A joystick pole stands just outside the left edge of a wheelchair platform. Design the part that holds it upright.

Datum: the pole's axis, at the level of the deck's underside; x points outboard, y to the rear.

- Pole: a tube 25 mm across, standing on a steel plate at the datum level.
- Deck: edge at x = −18, 21 mm thick, with a strip 20 mm wide and 18 mm high along its top edge.
- Plate below: 10 mm thick, held to the deck's underside by four M6 screws further inboard, with 6.6 mm holes for this part at (−11.5, 15.5), (11.5, 15.5) and (−11.5, −21.5).
- Load: 150 N in any direction, up to 880 mm above the datum and 331 mm from the axis.
- The pole is turned now and then with a hex key, then held against 50 N m.
- The tube's lower end has a notch 8 mm high on its outboard side; a fixed stop must engage it.
- Reach at most 25 mm outboard, screw heads included.
- Five a year.

The foot must grip two things, the deck's edge and a tube that sometimes turns. One block of 6061-T6, milled in three set-ups and anodised, does both.

A 9 mm thick lip reaches 19 mm over the strip. With the plate bolted below, deck and strip are enclosed, with 1 mm of play for the plywood's tolerance. The plate's own screws in the deck keep the foot from sliding along the edge or off it. A 33 mm round boss carries the bore up to 70 mm, which lengthens the grip on the tube against tipping.

The bore is 25.05 mm, with a 2 mm slit to the front. An M6 screw 20.5 mm from the axis draws the slit shut; I estimate 70 N m of hold against the 50 needed, to be tested. Three M6 threads take the plate's screws. The outer front jaw has none, so it stays free to close.

An M4 thread 5 mm above the datum takes a set screw that reaches into the tube's notch and ends the swing.

CAD program (CadQuery, mm):

```python
"""Pole foot."""

import math
import cadquery as cq

LEAD_IN = 0.5
DRILL_POINT = 118
CLEAR = {3: 3.4, 4: 4.5, 5: 5.5, 6: 6.6}
PITCH = {3: 0.5, 4: 0.7, 5: 0.8, 6: 1}
DECK_W = 800
DECK_T = 21
STRIP_H = 18
POLE_X = 418
FOOT_HALF, FOOT_FRONT, FOOT_REAR, FOOT_R, FOOT_LIP, FOOT_LIP_T, FOOT_LIP_PLAY = POLE_X - DECK_W / 2, 28, 22, 3, 19, 9, 1
FOOT_H, FOOT_BOSS, FOOT_BOSS_H, FOOT_BORE, FOOT_SLIT = DECK_T + STRIP_H + FOOT_LIP_PLAY + FOOT_LIP_T, 33, 21, 25.05, 2
FOOT_CLAMP_Y, FOOT_CLAMP_Z, FOOT_THREAD_L = -20.5, 32, 12
SWING_SCREW = 4
SWING_SCREW_Z = 5
FOOT_SCREWS = [(-11.5, 15.5), (11.5, 15.5), (-11.5, -21.5)]


def point_length(d):
    return d / 2 / math.tan(math.radians(DRILL_POINT / 2))


def tap_drill_depth(d, depth):
    return depth + 3 * PITCH[d]


def tapped(d, depth):
    """The room of a blind tapped hole above z = 0."""
    drill = d - PITCH[d]
    drill_depth = tap_drill_depth(d, depth)
    return (
        cq.Workplane("XZ")
        .polyline([
            (0, 0),
            (d / 2, 0),
            (d / 2, depth),
            (drill / 2, depth),
            (drill / 2, drill_depth),
            (0, drill_depth + point_length(drill)),
        ])
        .close()
        .revolve(360, (0, 0), (0, 1))
    )


def block(x0, x1, y0, y1, z0, z1):
    return cq.Workplane("XY").box(x1 - x0, y1 - y0, z1 - z0, centered=False).translate((x0, y0, z0))


lip = FOOT_H - FOOT_LIP_T
foot = (
    cq.Workplane("XY")
    .moveTo(-FOOT_LIP / 2, (FOOT_REAR - FOOT_FRONT) / 2)
    .rect(2 * FOOT_HALF + FOOT_LIP, FOOT_FRONT + FOOT_REAR)
    .extrude(FOOT_H)
    .edges("|Z")
    .fillet(FOOT_R)
    .cut(block(-FOOT_HALF - FOOT_LIP, -FOOT_HALF, -FOOT_FRONT, FOOT_REAR, 0, lip))  # takes deck and strip
)
foot = foot.union(cq.Workplane("XY", origin=(0, 0, FOOT_H)).circle(FOOT_BOSS / 2).extrude(FOOT_BOSS_H))
foot = foot.cut(cq.Workplane("XY").circle(FOOT_BORE / 2).extrude(FOOT_H + FOOT_BOSS_H))
foot = foot.faces(">Z").edges().chamfer(LEAD_IN)
foot = foot.cut(block(-FOOT_SLIT / 2, FOOT_SLIT / 2, -FOOT_FRONT, 0, 0, FOOT_H + FOOT_BOSS_H))

side = cq.Workplane("YZ", origin=(FOOT_HALF, 0, 0))
foot = foot.cut(side.moveTo(FOOT_CLAMP_Y, FOOT_CLAMP_Z).circle(6 / 2).extrude(-2 * FOOT_HALF))  # M6
foot = foot.cut(
    cq.Workplane("YZ", origin=(FOOT_HALF, 0, 0))
    .moveTo(FOOT_CLAMP_Y, FOOT_CLAMP_Z)
    .circle(CLEAR[6] / 2)
    .extrude(-FOOT_HALF)
)
for x, y in FOOT_SCREWS:
    foot = foot.cut(tapped(6, FOOT_THREAD_L).translate((x, y, 0)))
foot = foot.cut(
    cq.Workplane("YZ", origin=(FOOT_HALF, 0, 0))
    .moveTo(0, SWING_SCREW_Z)
    .circle(SWING_SCREW / 2)
    .extrude(-FOOT_HALF)
)  # M4

result = foot
```
